The hollow foot of a floor-standing industrial robot is open underneath, and this part closes it so that dust stays out and up to 3 kg of loosely coiled cable can rest inside. It sits in a round recess in the foot's sole, Ø277 and 9 mm deep, whose flat floor runs inward to an opening of about Ø247; four M4 threads, 7.5 mm deep, lie in that floor on a Ø262 circle at 45°, 135°, 225° and 315°. Nothing may stand below the sole, because the foot is bolted down on a flat plinth, and 1,000 are needed a year in a dry workshop.

A flat disc does the whole job, so it is laser cut from mild steel sheet and zinc plated; there is nothing to bend or machine. Ø276 drops into the Ø277 recess with 0.5 mm all round and rests on about 14 mm of the floor.

The depth is shared out from the sole up. With 4 mm of sheet and 4 mm for an M4 cap head, 1 mm of the 9 is left, so no head touches the plinth.

Only four screws hold it, 185 mm apart. The cable's 30 N is nothing to a 4 mm plate; the thickness is there to keep the rim flat between the screws. The disc weighs about 1.9 kg, which does no harm at the bottom of a robot that stands still. The holes are Ø4.5, the usual clearance for M4, and take up the casting's drilling errors.

The model, in build123d:

```python
"""Base pan. It is drawn with its underside on z = 0; in place, that face lies 5 above the foot's sole."""

import math
from typing import NamedTuple
from build123d import *

PITCH = {3: 0.5, 4: 0.7, 5: 0.8, 6: 1.0, 8: 1.25, 10: 1.5, 12: 1.75}  # ISO 261 coarse
CLEARANCE = {3: 3.4, 4: 4.5, 5: 5.5, 6: 6.6, 8: 9, 10: 11, 12: 13.5, 16: 18}  # ISO 273 medium
WAYS = {"+X": (1, 0, 0), "-X": (-1, 0, 0), "+Y": (0, 1, 0), "-Y": (0, -1, 0), "+Z": (0, 0, 1), "-Z": (0, 0, -1)}
LEAD = 0.5  # lead-in chamfer of bores and spigots


class Holes(NamedTuple):
    """Like holes that go into a plane. kind: drilled, tapped, reamed, or sunk (with a flat floor)."""
    plane: Plane
    spots: list
    d: float
    depth: float
    kind: str = "drilled"
    fine: float = 0

    @property
    def pitch(self):
        return self.fine or PITCH[self.d]

    def seats(self, height=0):
        return [self.plane.location * Pos(x, y, height) for x, y in self.spots]

    def floors(self):
        return self.seats(-self.depth)


class Bore(NamedTuple):
    """A round seat that goes into a plane at its origin."""
    plane: Plane
    d: float
    depth: float
    lead: float = LEAD
    angle: float = 45


def facing(way, x=0, y=0, z=0):
    return Plane((x, y, z), (0, 1, 0) if "X" in way else (1, 0, 0), WAYS[way])


def polar(radius, angle, about=(0, 0)):
    return about[0] + radius * math.cos(math.radians(angle)), about[1] + radius * math.sin(math.radians(angle))


def circle(d, count, start=0, about=(0, 0)):
    return [polar(d / 2, start + 360 * k / count, about) for k in range(count)]


PAN, PAN_SHEET = 276, 4
BASE_PAN_SEAT = Bore(facing("-Z"), PAN + 1, 9, 0)
BASE_PAN_TAPS = Holes(facing("-Z", z=BASE_PAN_SEAT.depth), circle(262, 4, 45), 4, 7.5, "tapped")


def outline(points, plane=Plane.XY):
    """A closed sketch through points; a third number rounds that corner."""
    with BuildSketch(plane) as sketch:
        flat = [p[:2] for p in points]
        clockwise = sum(a[0] * b[1] - b[0] * a[1] for a, b in zip(flat, flat[1:] + flat[:1])) < 0
        Polygon(*(flat[::-1] if clockwise else flat), align=None)
        for x, y, radius in (p for p in points if len(p) > 2):
            fillet(sketch.vertices().sort_by_distance((x, y, 0))[0], radius)
    return sketch.sketch


def pad(length, width, radius, plane=Plane.XY):
    with BuildSketch(plane) as sketch:
        if 2 * radius == length == width:
            Circle(radius)
        else:
            RectangleRounded(length, width, radius)
    return sketch.sketch


def spun(profile, at=Plane.XY):
    """The solid that (radius, z) points sweep about the plane's normal."""
    with BuildPart() as solid:
        revolve(outline(profile, Plane.XZ), Axis.Z)
    return at.location * solid.part


def drill(*sets):
    for holes in sets:
        r = holes.d / 2
        profile = [(0, 0), (r, 0), (r, -holes.depth), (0, -holes.depth)]
        if holes.kind == "tapped":  # the tap drill goes three pitches further
            profile[3:] = [(r - holes.pitch / 2, -holes.depth), *((x, -holes.depth - 3 * holes.pitch) for x in (r - holes.pitch / 2, 0))]
        hole = spun(profile)
        with Locations(*holes.seats()):
            add(hole, mode=Mode.SUBTRACT)


shape = pad(PAN, PAN, PAN / 2)
thickness = PAN_SHEET
bolts = BASE_PAN_TAPS.spots
bolt = 4
window = None
taps = ()

with BuildPart() as plate:
    with BuildSketch():
        add(shape)
        if window:
            add(window, mode=Mode.SUBTRACT)
        with Locations(*bolts):
            Circle(CLEARANCE[bolt] / 2, mode=Mode.SUBTRACT)
    extrude(amount=thickness)
    drill(*taps)

result = plate.part
```
